Design the lift-off front of an outdoor meter box, 20,000 a year. It traps a plug-in meter and sheds rain without a gasket. Heights are from the box's bottom edge, depths from its rear face.

- The box's sides are 326.2 mm apart outside and end 125.1 mm out.
- The top tucks behind a cap's skirt: 331.2 mm wide inside, front 128.6 mm out, lower edge 467.1 mm up. The cap's underside is 481.1 mm up, and the cover lifts 3 mm to come off.
- The meter needs a 166.5 mm opening centred 256 mm up. Its rim rests 123 mm out and needs 8 mm of depth.
- Two pins, one riveted into each side by its 3.2 mm tail, hang it 431 mm up and 119.5 mm out.
- A keeper 32 mm wide and 1.5 mm thick comes out under the centre, its underside at height 0.
- A latch pivots on a 4.8 mm blind rivet, which takes a 4.9 mm hole, 31.5 mm right of centre and 6.5 mm up.
- One person handles it: 2 kg at most.

A plain folded sheet does this job: 1.5 mm galvanised steel, stamped and painted. Its area is about 0.145 m², so it weighs 0.145 x 1.5 x 7.85 = 1.7 kg. At 2 mm it would weigh 2.3 kg and miss the limit.

The front lies 127 mm out, so its inner face is only 2.5 mm ahead of the meter's rim seat. A ring embossed 6 mm forward round the opening raises that to 8.5 mm, and it stiffens the sheet where the hole weakens it.

The sides fold back 14 mm. They lap the box by 12 mm against rain, and leave almost 5 mm of metal behind the 3.3 mm holes for the pins. The cover is 473 mm high, so nearly 6 mm of it lies behind the cap's skirt, and it can still rise 3 mm.

Top and bottom stay unfolded. A notch 36 mm wide and 3.9 mm high in the bottom edge passes the keeper.

The part in build123d (millimetres):

```python
"""Cover. z runs up from the box's bottom edge, and y runs back from the cover's front face, which lies 127 out from the box's rear face."""

from build123d import *

WIDTH = 330.2
DEPTH = 125.5
SHEET = 1.5
FRONT = -DEPTH - SHEET
METER_Z, OPENING_D, RING_D, RING_H = 256, 166.5, 179, 6  # ANSI C12.7 ringless cover
COVER_H, COVER_FLANGE, NOTCH_W, NOTCH_H = 473, 14, 36, 3.9  # 6 of the height lie under the cap
STUD_Y = -119.5
STUD_Z = 431
STUD_TAIL = 3.2
LATCH_X = 31.5
LATCH_Z = 6.5
LATCH_HOLE = 4.9
ON = (Align.CENTER, Align.CENTER, Align.MIN)


def strip(points, t, r):
    """Section of a sheet t thick, bent along its middle line with inside radius r."""
    with BuildSketch() as section:
        with BuildLine():
            FilletPolyline(*points, radius=r + t / 2)
        trace(line_width=t)
    return section.sketch


def mirrored(half):
    """Both halves of a run of corners that is symmetric about x = 0."""
    return [*half, *[(-x, *rest) for x, *rest in reversed(half)]]


def emboss(face, d, h, hole):
    """Pierced boss with walls at 45 degrees, raised from a face of the sheet."""
    with Locations(face):
        Cone(d / 2 + h, d / 2, h, align=ON)
        with Locations((0, 0, -SHEET)):
            Cone(d / 2 + h, d / 2, h, align=ON, mode=Mode.SUBTRACT)
        Cylinder(hole / 2, h, align=ON, mode=Mode.SUBTRACT)


x = (WIDTH - SHEET) / 2
with BuildPart() as cover:
    with BuildSketch():
        add(strip(mirrored([(x, COVER_FLANGE), (x, SHEET / 2)]), SHEET, SHEET))
    extrude(amount=COVER_H)
    emboss(Plane((0, 0, METER_Z), z_dir=(0, -1, 0)), RING_D, RING_H, OPENING_D)
    with BuildSketch(Plane.XZ):
        RectangleRounded(NOTCH_W, 2 * NOTCH_H, 1)
        with Locations((LATCH_X, LATCH_Z)):
            Circle(LATCH_HOLE / 2)
    extrude(amount=-SHEET, mode=Mode.SUBTRACT)
    with Locations(Plane.YZ * Pos(STUD_Y - FRONT, STUD_Z)):
        Hole(STUD_TAIL / 2 + 0.05)

result = cover.part
```
